A contactor's user secures the hand lever at "on" with a rocker in its handle: a fingertip presses the front end in, the rear end swings out into a notch beside the lever's slot, and stays clicked until pressed back. From its 1 mm pivot pin, the handle's pocket is 2.6 mm high and reaches 3.4 mm back to a flat wall, 2.65 forward and 3.55 inward, where a ridge 0.2 mm high faces the pin; a ledge, at 25 degrees to the front-to-back line and meeting it 2.55 mm ahead of the pin, stops the front end. Outward lie the handle's open side at 1.25 mm, the slot's edge at 1.45 and the notch's floor at 3.25; the notch is 2.8 mm high, its panel spans 0.7 to 3.2 mm behind the pin, and the secured rocker must hold 60 N along the slot, in 200,000 products a year.

Finger pads, bolt and click spring can be one piece if the material is both strong and springy, so I mould the rocker in acetal. All outlines run along the pivot, so the mould needs no slides.

The head stands 0.55 mm out of the handle to be pressed. Turning 28 degrees, it meets the ledge, and the tail passes the slot's edge by 3.4 sin 28 + 1.3 cos 28 - 1.45 = 1.3 mm.  At 2.4 mm thick, the tail has 0.2 mm of play on each side in the notch. It bears there on about 1.2 mm²: 60 / 1.2 = 50 MPa, high for acetal and to be tested.

A bowed spring, 0.8 mm thick, curves from the tail round the pivot. Its nose bends 0.3 mm over the ridge and lies relaxed on either side, so it doesn't creep. As a straight 5 mm cantilever, it strains 1.5 × 0.8 × 0.3 / 5² = 1.4%.

CAD program (OpenSCAD, mm):

```openscad
// Lock.

$fn = 96;

PLAY = 0.2;
SLIP = 0.1;
LOCK_T = 2.4;
LOCK_TURN = 28;
LOCK_PIN = [1, 5];
LOCK_TAIL = 3.4;
LOCK_SIDE = 1.3;
LOCK_HEAD = 1.8;
LOCK_R = 2.55;
LOCK_HUB = 1.1;
LOCK_FLANK = 25;
LOCK_CREASE = [0.25, 0.85];
LOCK_CHAMFER = 0.55;
LOCK_EDGE_R = 0.3;
LOCK_SPRING_R = 3.2;
LOCK_SPRING_T = 0.8;
LOCK_NOSE_W = 1.3;
LOCK_NOSE_R = 0.45;
LOCK_NOSE = turn([0, LOCK_SPRING_R], -LOCK_TURN / 2);
eps = 0.01;

function turn(p, a) = [p.x * cos(a) - p.y * sin(a), p.x * sin(a) + p.y * cos(a)];

flank = [for (x = [LOCK_R + 0.5, 0.5]) turn([x, (LOCK_R - x) * tan(LOCK_FLANK)], -LOCK_TURN)];

// An outline in x and z, extruded from y[0] to y[1].
module profile(points, y) {
    translate([0, y[1], 0])
        rotate([90, 0, 0])
            linear_extrude(y[1] - y[0])
                polygon(points);
}

// A convex outline, LOCK_T thick, with its top and bottom edges rounded.
module rounded_slab() {
    hull()
        for (a = [0 : 7.5 : 90])
            linear_extrude(LOCK_T - 2 * LOCK_EDGE_R * (1 - sin(a)), center = true)
                offset(delta = -LOCK_EDGE_R * (1 - cos(a)))
                    children();
}

// Head: the chamfered lobe, pressed to lock
module head() {
    edge_r = LOCK_EDGE_R + SLIP;
    intersection() {
        rounded_slab()
            offset(r = edge_r) offset(delta = -edge_r)
                intersection() {
                    circle(LOCK_R);
                    translate([LOCK_CREASE[1], -LOCK_HEAD])
                        square(2 * LOCK_R);
                }
        linear_extrude(LOCK_T + 2 * eps, center = true)
            polygon([
                [0, -LOCK_HEAD], [0, -2 * LOCK_HEAD], [2 * LOCK_R, -2 * LOCK_HEAD],
                flank[0], flank[1]
            ]);
        rotate([90, 0, LOCK_FLANK])
            linear_extrude(2 * LOCK_TAIL, center = true)
                section();
    }
}

module section() {
    width = 2 * (LOCK_HUB + LOCK_CHAMFER - PLAY);
    hull() {
        square([width, LOCK_T - 2 * LOCK_CHAMFER], center = true);
        square([width - 2 * LOCK_CHAMFER, LOCK_T], center = true);
    }
}

// Tail: the round lobe, which swings into the slot's notch and is pressed to free it
module tail() {
    lobe_r = 2 * LOCK_EDGE_R;
    run_out = 2;
    intersection() {
        rounded_slab()
            offset(r = lobe_r) offset(delta = -lobe_r)
                translate([-LOCK_TAIL - run_out, -LOCK_SIDE])
                    square([LOCK_TAIL + run_out + LOCK_CREASE[0], LOCK_SIDE]);
        translate([-LOCK_TAIL, -LOCK_TAIL, -LOCK_T])
            cube([2 * LOCK_TAIL, 2 * LOCK_TAIL, 2 * LOCK_T]);
    }
}

// The bowed spring, which narrows to a nose that clicks over the pocket's ridge; hub and neck
module spring() {
    difference() {
        linear_extrude(LOCK_T - 2 * PLAY, center = true) {
            intersection() {
                difference() {
                    circle(LOCK_SPRING_R);
                    circle(LOCK_SPRING_R - LOCK_SPRING_T);
                }
                polygon([[0, 0], LOCK_NOSE * 3, [-2 * LOCK_TAIL, -LOCK_SIDE]]);
            }
            translate(LOCK_NOSE)
                circle(LOCK_NOSE_R);
            circle(LOCK_HUB);
            translate([-0.2, 0.25])
                circle(LOCK_HUB + 0.15);
            polygon([[0, -0.9], [1.6, -0.9], [1.2, 0], flank[1]]);
        }
        taper = [
            [-2.2, LOCK_T / 2], [-0.7, LOCK_NOSE_W / 2],
            [LOCK_R, LOCK_NOSE_W / 2], [LOCK_R, LOCK_T / 2]
        ];
        for (s = [1, -1])
            profile([for (p = taper) [p.x, s * p.y]], [LOCK_SPRING_R / 2, 2 * LOCK_SPRING_R]);
    }
}

difference() {
    union() {
        head();
        tail();
        spring();
    }
    cylinder(h = LOCK_T + 2 * eps, r = (LOCK_PIN[0] + 0.15) / 2, center = true);
}
```
